We need a seal for the joint between the barrel and the front cap of an electric cylinder, 1,000 a year. Both faces are 75 mm square with 8 mm corners. When the screws are tight the gap is exactly 1 mm, set by four round metal lands of 13 mm diameter on a 56.5 mm square. The seal must not get under them.

A 63.47 mm spigot passes through the middle. Switch slots cross the joint on two opposite sides and must stay open: each is 7 mm wide inside and 5.1 mm deep from the face, in pairs at 27.5 mm pitch on one side and 18.5 mm on the other. It keeps out dust and keeps in grease, at 0 to 50 °C, with no pressure behind it.

The part is flat and has one thickness, so it is cut from sheet on a steel-rule die; a rubber mould would add cost and no function. NBR stands up to the grease.

The sheet is 1.2 mm thick. The 1 mm gap squeezes it by 17%, enough to seal without pressure and too little to hold the faces apart. Holes of 13.4 mm clear the lands by 0.2 mm all round. The 63.8 mm opening clears the spigot.

Four notches, 8 mm wide and 5.4 mm deep, let the slots run on. Notches that followed the slots exactly would be too tight. Squeezed rubber moves sideways: between the two close notches some 66 mm² would lose 0.2 mm of height, and these 13 mm³ would come out along about 37 mm of edge, 1 mm high, as a bulge of about 0.4 mm. A switch has only 0.3 mm to spare on each side, so it would catch. The notches therefore stand back from the slot by 0.5 mm at each side and 0.3 mm at the bottom. With the switch's own 0.3 mm, the rubber has 0.8 mm and 0.6 mm to bulge into, and 1.37 mm is still left between the notches and the opening. The lands have only 0.2 mm round them, and the 2.55 mm strip outside each one alone bulges 0.26 mm toward it, so rubber can reach a land's rim before the cap seats, and be nipped there. Before the die is made, close a joint on a hand-cut sample and open it again: if rubber has lain on a land, the holes must grow on the sides away from the opening, where there is room. The narrowest strip is 1.35 mm, between the opening and a land hole. It has to be laid in place with care, but it carries nothing once the joint is closed.

The model, in FreeCAD, which still has the round 13.4 mm holes:

```python
"""Cap gasket. The front one, which lets the slots run on."""

import FreeCAD as App
import Part
from FreeCAD import Vector

BODY, BODY_R = 75, 8
BOLT_SQUARE = 56.5  # ISO 15552, size 63: four M8
GASKET_BORE = 63.8
LAND_D, LAND_PLAY, GASKET_SHEET = 13, 0.4, 1.2
SLOT_PITCH = {-1: 27.5, 1: 18.5}
NOTCH_W, NOTCH_DEPTH = 8, 5.4  # the slots are 7 and 5.1; the rest is room for the squeezed rubber
SLOTS = [(side, way * pitch / 2) for side, pitch in SLOT_PITCH.items() for way in (-1, 1)]
BOLTS = [(i * BOLT_SQUARE / 2, j * BOLT_SQUARE / 2) for i, j in ((1, 1), (-1, 1), (-1, -1), (1, -1))]


def body_outline(bore):
    body = Part.makeBox(BODY, BODY, GASKET_SHEET, Vector(-BODY / 2, -BODY / 2, 0))
    corners = [e for e in body.Edges if abs(e.BoundBox.ZLength - GASKET_SHEET) < 0.01]
    body = body.makeFillet(BODY_R, corners)
    return body.cut(Part.makeCylinder(bore / 2, GASKET_SHEET))


def notch(x, y):
    r = NOTCH_W / 2
    a = NOTCH_DEPTH - r
    p1, p2 = Vector(x - a, y - r, 0), Vector(x + a, y - r, 0)
    p3, p4 = Vector(x + a, y + r, 0), Vector(x - a, y + r, 0)
    wire = Part.Wire([
        Part.LineSegment(p1, p2).toShape(),
        Part.Arc(p2, Vector(x + NOTCH_DEPTH, y, 0), p3).toShape(),
        Part.LineSegment(p3, p4).toShape(),
        Part.Arc(p4, Vector(x - NOTCH_DEPTH, y, 0), p1).toShape(),
    ])
    return Part.Face(wire).extrude(Vector(0, 0, GASKET_SHEET))


part = body_outline(GASKET_BORE)
for side, y in SLOTS:
    part = part.cut(notch(side * BODY / 2, y))
for x, y in BOLTS:
    part = part.cut(Part.makeCylinder((LAND_D + LAND_PLAY) / 2, GASKET_SHEET, Vector(x, y, 0)))

result = part
Part.show(result)
```
